Twenty a year: a cover for the electronics at the lower back of a walking exoskeleton.

Datum: the waist plate's rear face, on its middle at hip height; across, up and rearward. The plate is 260 mm wide from -36 to 138 mm up. It goes on above that, narrower, and from 139 mm up a 1.2 mm sheet lies on its rear face. The plate has M4 threads at (±118, 127) and (±62, -28). Boards and wires on it need 55 mm of depth in the middle.

Above sits a back shell, 248 mm wide and 84 deep at its foot, 139 mm up. Its underside is open across 245 mm, to 37 mm deep, and many wires pass there. Its two side walls have M3 clearance holes 146 mm up and 26 back, with their inner faces at ±121.5.

The right side must take a rocker switch (cut-out 12.9 x 19.2) and an M12 charging socket, each needing 20 mm inside. Stay within 120 mm of the plate. Rain runs down the shell on to this joint, and no gasket is planned.

Without a gasket, the joint under the back shell has to turn water aside by its shape. A collar round the wires, 216 mm wide inside and 34 deep, stands 12 mm up into the shell. Water running down the outside would have to climb it, except at its two ends. To clear the sheet they stop 1.5 mm short of the plate, and water on the cover's top could pass there, the more so when the wearer leans forward: beside the collar the top is level for 36 mm, so any lean tips it toward the plate, and beyond 8 degrees the slope behind the collar tips that way too. So before the shell goes on, each end is closed with a bead of silicone, 13 mm up the collar and 20 mm outward along the top's edge on the plate. Along that edge it is wiped flush with the sheet, since the shell's foot passes only 1 mm above the top. The silicone is a neutral-cure one, because the vinegary kind corrodes copper and aluminium. Whoever takes the cover off has to cut both beads, and lay new ones afterwards. Whatever still gets in leaves by two notches in the bottom edge.

The outside is made of facets, flat in the middle and twisted toward the sides. The top slopes, and at 130 mm up the cover is 90 deep, close to the shell's 84, so there is little step to catch on. It is deepest, 103 mm, at 94 mm up. Beyond creases at ±85 it falls to about 74 at the sides, which leaves flat walls deep enough for switch and socket.

Four M4 screws sit in deep wells down to the plate. Two side posts with inserts take the shell's M3 screws, so the two covers brace each other. Collar, wells and posts in one shell, 1.5 mm thick at its edges and about 2 mm on its sloping faces, suit nylon powder printing. It is then painted.

The part in CadQuery (millimetres):

```python
"""Waist cover."""

import cadquery as cq

CLEAR = {3: 3.4, 4: 4.5, 5: 5.5, 6: 6.6}
WALL = 1.5


def both(*points):
    """Each point and its twin across x = 0."""
    return [(s * x, y) for x, y in points for s in (1, -1)]


FRAME_HALF = 130
FRAME_LOW = -36
FRAME_HIGH = 138
SHEET_T = 1.2
SHELL_FOOT = (121.5, 146, 26)
COVER_MIDDLE = [(0, FRAME_LOW), (21, FRAME_LOW), (55, 10), (103, 94), (90, 130), (36, FRAME_HIGH), (0, FRAME_HIGH)]
COVER_SIDE = [(0, FRAME_LOW), (13, FRAME_LOW), (33, 10), (71, 94), (74, 130), (36, FRAME_HIGH), (0, FRAME_HIGH)]
COVER_CREASE, COVER_SCREWS, WIRE_WAY = 85, both((118, 127), (62, -28)), (216, 13, 34)
SWITCH_AT, CHARGE_AT = (34, 58), (52, 104)  # on the right wall of the waist cover


def pillars(points, d, height, z=0):
    return cq.Workplane(origin=(0, 0, z)).pushPoints(points).circle(d / 2).extrude(height)


def screw_wells(body, skin, points, floor, m=3):
    """Bosses from a cover's skin down to the face it is screwed to, each with a well for the head over a 3 thick foot."""
    return (
        body.union(pillars(points, 2 * (m + 2), 150, floor).intersect(skin))
        .cut(pillars(points, CLEAR[m], 3, floor))
        .cut(pillars(points, 2 * m + 0.6, 150, floor + 3))
    )


def facets(inset):
    wires = []
    for x, points in ((inset - FRAME_HALF, COVER_SIDE), (-COVER_CREASE, COVER_MIDDLE), (COVER_CREASE, COVER_MIDDLE), (FRAME_HALF - inset, COVER_SIDE)):
        corners = [cq.Vector(x, y + inset * ((y < 0) - (y > 100)), z - 1.5 * inset) for z, y in points]
        wires.append(cq.Wire.makePolygon(corners, close=True))
    return cq.Workplane(obj=cq.Solid.makeLoft(wires, True))


def feet(d, depth):
    """Round bars along x, from the outer end of each foot inwards."""
    right, left = [
        cq.Workplane("YZ", origin=(s * SHELL_FOOT[0], *SHELL_FOOT[1:])).circle(d / 2).extrude(-s * depth)
        for s in (1, -1)
    ]
    return right.add(left).combine()


wall = cq.Plane(origin=(FRAME_HALF, 0, 0), xDir=(0, 0, 1), normal=(-1, 0, 0))
wide, collar, deep = WIRE_WAY

cover = facets(0).cut(facets(WALL))
cover = screw_wells(cover, facets(WALL / 2), COVER_SCREWS, 0, 4)

# a collar round the wires reaches up into the back shell, and turns the rain aside; its ends are closed with silicone at assembly
cover = cover.union(
    cq.Workplane(origin=(0, FRAME_HIGH - 1, SHEET_T + 0.3))
    .box(wide + 2 * WALL, collar + 1, deep + WALL - SHEET_T - 0.3, centered=(True, False, False))
)
cover = cover.union(feet(8, SHELL_FOOT[0] - wide / 2))
cover = cover.cut(
    cq.Workplane(origin=(0, FRAME_HIGH - 6, 0))
    .box(wide, collar + 6, deep, centered=(True, False, False))
)
cover = cover.cut(feet(4, 6))  # heat-set inserts

# drains
cover = cover.cut(cq.Workplane().pushPoints(both((30, FRAME_LOW))).rect(8, 6).extrude(2))

cover = cover.cut(
    cq.Workplane(wall)
    .moveTo(*CHARGE_AT).circle(6.15)
    .moveTo(*SWITCH_AT).rect(12.9, 19.2)
    .extrude(WALL)
)

result = cover
```
